A pallet vehicle's steered wheel sits in a bay ahead of the main body. One upright frame on each side joins that bay to the body. x runs rearward from the vehicle's middle and z up from the ground, in mm.

- Body: bulkhead face at x = -1,192.
- Wheel: axis at x = -1,500, 300 diameter; it must be reached from the side.
- Wheel load: up to 27 kN upward for both frames, through a deck at z = 447 to 459.
- Battery floor: underside at z = 662, from x = -1,510 to -1,192.
- Cabinet: underside at z = 758, ahead of x = -1,510.
- Nose: a plate at x = -1,810, then a slope from z = 672 to (-1,752, 758).
- A scanner looks out between z = 145 and 185, back to x = -1,735.
- Two service devices with 30 mm heads, 50 apart, are centred on (-1,651, 486).
- M8 cover screws: (-1,626, 79), (-1,233, 611), (-1,626, 419).
- 40 a year.

Each frame is a bracket that sticks out from the bulkhead with 13.5 kN pushing up 308 mm away. I cut it from 10 mm S355 plate, whose outline follows the battery floor, cabinet and nose, so the battery floor and the nose plate can be welded straight to it.

The wheel opening is 290 x 250 mm with 40 mm corners, from x = -1,560 to -1,270. It weakens the plate most at its rear edge. There the moment is 13.5 kN x 0.23 m = 3.1 kN m, and the 292 mm of plate above the opening would see 22 MPa even if it carried everything alone.

The scanner's slot runs in from the front edge, 40 mm high, and ends in 19 mm radii. A 98 x 40 mm window leaves room round both service devices.

The three cover screws are tapped M8 in the plate; 10 mm gives them eight turns. The blank is laser-cut, tapped, and powder coated after welding.

The model, in FreeCAD:

```python
"""Front frame."""

import math
import FreeCAD as App
import Part
from FreeCAD import Vector

SKIN = 2
HEAVY = 8
NOSE = -1820
BULK = 1192
FLOOR_Z = 60
FRAME_T, FRAME_TOP, BAY_X, BAY_Z = 10, 758, -1510, 662
FRAME_X = NOSE + SKIN + HEAVY
FRONT_SLOT = (-1735, 145, 185)
WING_SCREW, COVER_SCREW, HATCH_SCREW = (-1626, 79), (-1233, 611), (-1626, 419)
HATCH = (-1651, 455)
SERVICE_Z = 486
SERVICE_WINDOW = (98, 40)


def outline(corners):
    """A face through corners (u, v) or (u, v, radius)."""
    spots, edges, ends = [Vector(c[0], 0, c[1]) for c in corners], [], []
    for k, (corner, p) in enumerate(zip(corners, spots)):
        if len(corner) < 3 or not corner[2]:
            ends.append((p, None, p))
            continue
        a, b = (spots[k - 1] - p).normalize(), (spots[(k + 1) % len(spots)] - p).normalize()
        half = a.getAngle(b) / 2
        reach = corner[2] / math.tan(half)
        middle = p + (a + b).normalize() * (corner[2] * (1 / math.sin(half) - 1))
        ends.append((p + a * reach, middle, p + b * reach))
    for (start, middle, end), following in zip(ends, ends[1:] + ends[:1]):
        if middle is not None:
            edges.append(Part.Arc(start, middle, end).toShape())
        if (following[0] - end).Length > 1e-6:
            edges.append(Part.LineSegment(end, following[0]).toShape())
    return Part.Face(Part.Wire(edges))


def plate(corners):
    """The outline through corners, as thick as the frame."""
    return outline(corners).extrude(Vector(0, -FRAME_T, 0))


def holes(d, points):
    """Round holes through the frame."""
    return [Part.makeCylinder(d / 2, FRAME_T, Vector(u, 0, v), Vector(0, -1, 0)) for u, v in points]


def window(u0, u1, v0, v1, r):
    """A window with round corners through the frame."""
    return plate([(u0, v0, r), (u1, v0, r), (u1, v1, r), (u0, v1, r)])


def scanner_notch(edge, slot):
    """Corners of a scanner slot that runs into a plate from its edge, from below upward."""
    return [(edge, slot[1]), (slot[0], slot[1], 19), (slot[0], slot[2], 19), (edge, slot[2])]


def service_window():
    """The opening behind a hatch."""
    width, height = SERVICE_WINDOW
    return window(HATCH[0] - width / 2, HATCH[0] + width / 2,
                  SERVICE_Z - height / 2, SERVICE_Z + height / 2, 12)


frame = plate([(-BULK, FLOOR_Z), (-BULK, BAY_Z), (BAY_X, BAY_Z), (BAY_X, FRAME_TOP), (-1752, FRAME_TOP), (FRAME_X, 672),
               *scanner_notch(FRAME_X, FRONT_SLOT)[::-1], (FRAME_X, FLOOR_Z)])
frame = frame.cut([
    window(-1560, -1270, 120, 370, 40),  # the drive wheel is reached through here
    service_window(),
    *holes(8, [WING_SCREW, COVER_SCREW, HATCH_SCREW]),
])

result = frame
Part.show(result)
```
